Each spiked roller of a slope mower consists of two aluminium shells, 580 mm outside diameter with a 5 mm wall, set end to end. This part stands between them and joins both to the drive hub. The hub has a 90 mm pilot, a flange of 170 mm diameter and five M14 threads on a 140 mm circle. The spikes meet the ground 354 mm from the axis. The hub brings up to 1,000 Nm. The roller carries 3 kN of weight, spread along its length, and, when the machine stands across a 30 degree slope, up to 2.9 kN of side force at the ground. Mud gets in. With two rollers a machine, the need is 200 a year.

The side force decides the thickness, since it bends the disc round the hub with 2.9 kN × 0.354 m = 1.03 kNm. For a plate of 285 mm radius on a stiff 85 mm hub, the peak is about 2.9 M / (r t²). At 10 mm this gives 105 MPa, against a yield strength of 195 for 5052-H32; 5 mm would reach 420 and yield. But the stress reverses with every turn of the roller, and the fatigue strength is only about 115 MPa, measured on smooth specimens. That would leave 10 mm about a tenth to spare, but fretting at the edge of the hub's flange can halve the strength, to about 58 MPa, and scratches lower it too. So the disc as drawn can crack there. It must become 15 mm thick, which brings the stress down to 47 MPa, and its bolts 5 mm longer. Until then it must be checked there for cracks at every service. The shells are aluminium, so the disc must be too, to weld to them.

It is laser cut flat. The 574 mm diameter lets both shells butt on its faces and leaves a groove 3 mm deep and 10 mm wide between them for the weld.

The 90.4 mm bore centres on the pilot, and five 15.5 mm holes pass the M14 bolts. Ten 80 mm holes on a 430 mm circle save 1.4 kg and leave 32 mm of metal at the rim.

The model, in OpenSCAD:

```openscad
// Drum disc.

$fn = 96;

DRUM_R = 290;
DISC_T = 10;
HUB_PILOT = 90;
HUB_PCD = 140;
HUB_BOLTS = 5;

CLEAR_M14 = 15.5;

module circles_on(pcd, d, count) {
    for (k = [0 : count - 1])
        rotate(360 * k / count)
            translate([pcd / 2, 0])
                circle(d = d);
}

linear_extrude(height = DISC_T)
    difference() {
        circle(d = 2 * DRUM_R - 6, $fn = 360);
        circle(d = HUB_PILOT + 0.4, $fn = 180);
        circles_on(HUB_PCD, CLEAR_M14, HUB_BOLTS);
        circles_on(430, 80, 2 * HUB_BOLTS);
    }
```
